A service flap, hinged along its lower edge, opens forward by 90 degrees and must then bear a knee. Design the stay that stops it, one at each side.

Measure from the hinge axis with the flap shut. The inner face of the flap's skin lies 8 mm in front of the axis. A fixed M8 screw in the side of the opening stands 117 mm above and 27 mm behind the axis, which is 120 mm away at 13 degrees. Friction washers 16 mm across run on the stay there. A pivot sleeve 14 mm across surrounds the axis. A cross tube, 40 mm high and 20 mm deep on the skin, butts against both stays 268 mm up. The flap's flat skin ends 361 mm up. The space behind is free for 180 mm up to 210 mm above the axis, and for 19 mm higher up. Beside the stay, 6 mm remain between the flat skin's end and the opening's side.

The knee puts 800 N on the flap midway across, 300 mm from the hinge. 80 stays a year.

Each stay carries half the knee: 400 x 300 / 120 = 1000 N at the guide screw. A quadrant with a curved slot round the hinge guides the flap all the way and stops it in one flat piece. I cut it from 6 mm S355 by laser; it is welded to the flap and powder-coated with it.

The slot is 9 mm wide on a 120 mm radius, and its far end meets the screw at 90 degrees. The band is 40 mm wide, which leaves 15.5 mm on each side of the slot; about 10 mm remain beyond its end. The slot parts the band into two strips, joined only at their ends. At the slot's near end, a quarter turn from the screw, the 1000 N bends them with a lever of 120 mm. Shared evenly, that gives 1000 x 120 / (2 x 6 x 15.5² / 6) = 250 MPa, and the outer strip takes rather more. S355 yields at 355 MPa, so the band should hold, but with little to spare; this is still to be tested.

The thin skin could not take this load at one spot, so a rib runs up the flap to 355 mm. It starts 12 mm from the axis, clear of the sleeve. It is 28 mm high at the quadrant, where it bends most, and tapers to 20 mm. Beside the quadrant that gives 400 x 160 / (6 x 27² / 6) = 88 MPa, even if the skin carries nothing. At the cross tube it is 23 mm high, so the tube's whole end can be welded.

The model, in CadQuery:

```python
"""Flap stay."""

import math
import cadquery as cq

CLEAR = {3: 3.4, 4: 4.5, 5: 5.5, 6: 6.6, 8: 9, 12: 13.5}  # clearance holes
SKIN = 2
PIVOT_D = 10
FLAP_SWING = 90
STAY_R = 120
STAY_W = 40
STAY_T = 6
STAY_ANGLE = 13
STAY_RIB = ((12, 8), (STAY_R, 20), (355, 12))  # its edge from the flap's pivot: up the flap, and into the cabinet
STAY_SCREW = 8


def slot_arc(start, size, width):
    """A round-ended slot along an arc about the flap's pivot, as thick as the stay."""
    end = start + size

    def at(r, angle, along=0):
        a = math.radians(angle)
        return r * math.cos(a) - along * math.sin(a), r * math.sin(a) + along * math.cos(a)

    inner, outer = STAY_R - width / 2, STAY_R + width / 2
    return (
        cq.Workplane("XY")
        .moveTo(*at(outer, start))
        .threePointArc(at(outer, start + size / 2), at(outer, end))
        .threePointArc(at(STAY_R, end, width / 2), at(inner, end))
        .threePointArc(at(inner, start + size / 2), at(inner, start))
        .threePointArc(at(STAY_R, start, -width / 2), at(outer, start))
        .close()
        .extrude(STAY_T)
    )


past = math.degrees((CLEAR[STAY_SCREW] - STAY_SCREW) / 2 / STAY_R)  # the slot's far end stops on the screw

# about the flap's pivot: x runs up the flap, y into the cabinet
below = (
    cq.Workplane("XY")
    .box(3 * STAY_R, STAY_R + SKIN - PIVOT_D, STAY_T, centered=(True, False, False))
    .translate((0, -STAY_R, 0))
)
rib = (  # a rib along the flap
    cq.Workplane("XY")
    .polyline([(x, SKIN - PIVOT_D) for x, _ in STAY_RIB[::2]] + list(STAY_RIB[::-1]))
    .close()
    .extrude(STAY_T)
)
stay = (
    slot_arc(-10, STAY_ANGLE + FLAP_SWING + 7, STAY_W)
    .cut(below)
    .union(rib)
    .cut(slot_arc(STAY_ANGLE - 1, FLAP_SWING + 1 - past, CLEAR[STAY_SCREW]))
)

result = stay
```
